This is the turning wheel of a see-through desk motor, 1,000 a year, on a level steel shaft of 2.98 mm. It carries six bought magnets, 10 x 10 x 3 mm with edges rounded to 0.2 mm and 2.25 g each, evenly spaced with one square face outward, which should pass as near as they safely can to a coil whose top lies 26.5 mm below the shaft's axis; a sensor on top of the coil has its nearest corner 25.8 mm from that axis, and the shaft can sag 0.6 mm under a hand. Pupils must see the magnets, none may come out at 6,000 rpm, the wheel must run in balance, and there is 80 mm of room along the shaft.

Visible magnets ask for a clear wheel, so it is a laser-cut acrylic disc, 10 mm thick to match the magnets. At 50 mm across it clears the sensor by 0.8 mm, and by 0.2 mm when the shaft sags.

At 6,000 rpm a magnet pulls outward with 0.00225 × 0.022 × 628² = 20 N. Closed slots, centred 22 mm from the axis, leave a bridge of 0.96 to 1.4 mm over each one. As a clamped 12 mm beam it sees about 13 MPa, against some 70 MPa for acrylic. Glue stops the magnets sliding out sideways.

The slots are milled, 3.2 x 12 mm, for straight walls beside the thin bridge; their round ends centre the magnets. Slots and bore are made in one holding, for balance. The bore is reamed to 3 mm and bonded to the shaft, since a press fit would leave the acrylic under lasting stress.

CAD program (FreeCAD, mm):

```python
"""Rotor, lying on one face, with the shaft's axis along Z."""

import FreeCAD as App
import Part
from FreeCAD import Vector

PLAY = 0.2  # across a magnet's thickness
BEARING_BORE = 3
ROTOR_D, ROTOR_T = 50, 10
ROTOR_BORE = BEARING_BORE  # reamed
MAGNETS = 6
MAGNET_T = 3
MAGNET_R = 22  # axis to a magnet's middle
SLOT_W, SLOT_L = MAGNET_T + PLAY, 12  # the ends centre the magnet within 0.12; milled, so round

x1, x2 = MAGNET_R - SLOT_W / 2, MAGNET_R + SLOT_W / 2
y = (SLOT_L - SLOT_W) / 2  # middle of a slot's round end
outline = Part.Wire([
    Part.LineSegment(Vector(x2, -y, 0), Vector(x2, y, 0)).toShape(),
    Part.Arc(Vector(x2, y, 0), Vector(MAGNET_R, SLOT_L / 2, 0), Vector(x1, y, 0)).toShape(),
    Part.LineSegment(Vector(x1, y, 0), Vector(x1, -y, 0)).toShape(),
    Part.Arc(Vector(x1, -y, 0), Vector(MAGNET_R, -SLOT_L / 2, 0), Vector(x2, -y, 0)).toShape(),
])
slot = Part.Face(outline).extrude(Vector(0, 0, ROTOR_T))

rotor = Part.makeCylinder(ROTOR_D / 2, ROTOR_T)
rotor = rotor.cut(Part.makeCylinder(ROTOR_BORE / 2, ROTOR_T))
for i in range(MAGNETS):
    rotor = rotor.cut(slot.rotated(Vector(0, 0, 0), Vector(0, 0, 1), i * 360 / MAGNETS))

result = rotor
Part.show(result)
```
